A toy dog's tail is an upright ring that glows all round and feels a hand; design the ring. Taking its centre as datum, it follows a 27 mm radius. A collar encloses the lowest 30° on each side in a round channel of 10.1 mm, with ridges 1.3 mm high and of 1.45 mm radius at 23° each side. Two small lamps shine rearward at the bottom, 4.7 mm either side of the middle, with their tips 5.15 mm ahead of the channel's axis. Between them a post of up to 5.7 mm passes from front to back. A touch wire of 1.1 mm, bent to the same 27 mm radius and ending 21° each side of the bottom, goes in from behind; its leg runs forward 7.2 mm left of the middle and 26 mm below the centre. Children may pull the ring with 70 N. Yearly need: 30,000.

Light enters across the ring but has to travel along it, and the ring must bend rather than break. I mould a 10 mm rod in translucent TPU, parted in the plane of the loop.

The ends stop 7.5° short of the bottom, which lets the post through. Behind each lamp the rod is cut at 45°. TPU reflects fully beyond about 42°, so the cut turns the middle of the beam up the arm without a coating.

A slit in the back, 1.0 mm wide at its floor, grips the 1.1 mm wire on the rod's axis. It also halves the thick section, which would otherwise cool slowly. A 2.6 mm hole lets the wire's leg out forward. It stands in the left lamp's way: it reaches 0.3 mm past the middle of the turned beam and scatters more than half of it, so the left arm will glow more weakly. The right lamp must be dimmed to match.

Grooves 1.3 mm deep take the collar's ridges. Between groove and slit about 39 mm² remains, so a straight 70 N pull, shared by two ends, gives 0.9 MPa. A pull at the top also bends the ring, by about 0.32 × 70 × 27 = 600 N mm. Even if all of that reached the groove, whose section modulus is 40 mm³, it would add 15 MPa; moulded TPU typically bears 30 MPa or more, so the ring gives but doesn't break.

CAD program (CadQuery, mm):

```python
"""Tail loop."""

import math
import cadquery as cq

DRAFT = 0.6
SLOPE = math.tan(math.radians(DRAFT))
TAIL_R = 27
TAIL_ROD = 10
TAIL_GAP, GROOVE_AT, GROOVE_R, GROOVE_DEPTH = 7.5, 23, 1.5, 1.3  # where the loop's ends and their grooves lie, in degrees from the bottom
TAIL_LAMP_X = 4.7
WIRE_D, WIRE_END, WIRE_RUN, WIRE_BEND = 1.1, 21, 1, 1.65  # the touch wire: its hoop ends so many degrees from the bottom, inside the collar
WIRE_SLIT, WIRE_WAY = 1, 2.6  # it is pressed to the floor of a slit in the loop's back, which also halves the wall; the hole for its leg


def boss(d, length, place, way):
    """A round boss or well, d across at its tip, that grows by the draft."""
    return cq.Workplane(obj=cq.Solid.makeCone(d / 2, d / 2 + length * SLOPE, length, cq.Vector(place), cq.Vector(way)))


def tail_arc(d, first, last):
    """A length of round rod along the loop, between two angles from its bottom."""
    return (
        cq.Workplane("YZ")
        .moveTo(0, -TAIL_R)
        .circle(d / 2)
        .revolve(last - first, (0, 0, 0), (1, 0, 0))
        .rotate((0, 0, 0), (0, 1, 0), first)
    )


def tail_rod(first, last):
    """The rod with the groove near each end that the collar grips."""
    groove = (
        cq.Workplane(obj=cq.Solid.makeTorus(TAIL_ROD / 2 + GROOVE_R - GROOVE_DEPTH, GROOVE_R))
        .rotate((0, 0, 0), (0, 1, 0), 90)
        .translate((0, 0, -TAIL_R))
    )
    grooves = cq.Workplane("XY")
    for angle in (GROOVE_AT, -GROOVE_AT):
        grooves = grooves.add(groove.rotate((0, 0, 0), (0, 1, 0), angle))
    return tail_arc(TAIL_ROD, first, last).cut(grooves)


def wire_corner(side, run):
    """The point so far beyond the left (1) or right (-1) end of the wire's hoop."""
    turn = cq.Location(cq.Vector(0, 0, 0), cq.Vector(0, 1, 0), -side * WIRE_END)
    return (turn * cq.Location(cq.Vector(-side * run, 0, -TAIL_R))).toTuple()[0]


def loop_mitres():
    """What is cut off behind the loop's ends: the faces at 45 degrees mirror each lamp's light along the rod."""
    return (
        cq.Workplane("XY", origin=(0, 0, -TAIL_R))
        .polyline([(0, -TAIL_LAMP_X), (TAIL_LAMP_X + 6, 6), (-TAIL_LAMP_X - 6, 6)])
        .close()
        .extrude(TAIL_ROD, both=True)
    )


def wire_slit():
    """The slit for the touch wire, and the hole for its leg."""
    floor, mouth = WIRE_SLIT / 2, WIRE_SLIT / 2 + TAIL_ROD * SLOPE
    slit = (
        cq.Workplane("YZ")
        .polyline([
            (-WIRE_D / 2, -TAIL_R - floor),
            (TAIL_ROD, -TAIL_R - mouth),
            (TAIL_ROD, -TAIL_R + mouth),
            (-WIRE_D / 2, -TAIL_R + floor),
        ])
        .close()
        .revolve(360 - 2 * WIRE_END + 5, (0, 0, 0), (1, 0, 0))
        .rotate((0, 0, 0), (0, 1, 0), WIRE_END - 1)
    )
    x, y, z = wire_corner(1, WIRE_RUN + WIRE_BEND - 0.7)
    return slit.union(boss(WIRE_WAY, 1.5 * TAIL_ROD, (x, y - TAIL_ROD / 2 - 0.5, z), (0, 1, 0)))


result = tail_rod(TAIL_GAP, 360 - TAIL_GAP).cut(loop_mitres().add(wire_slit()))
```
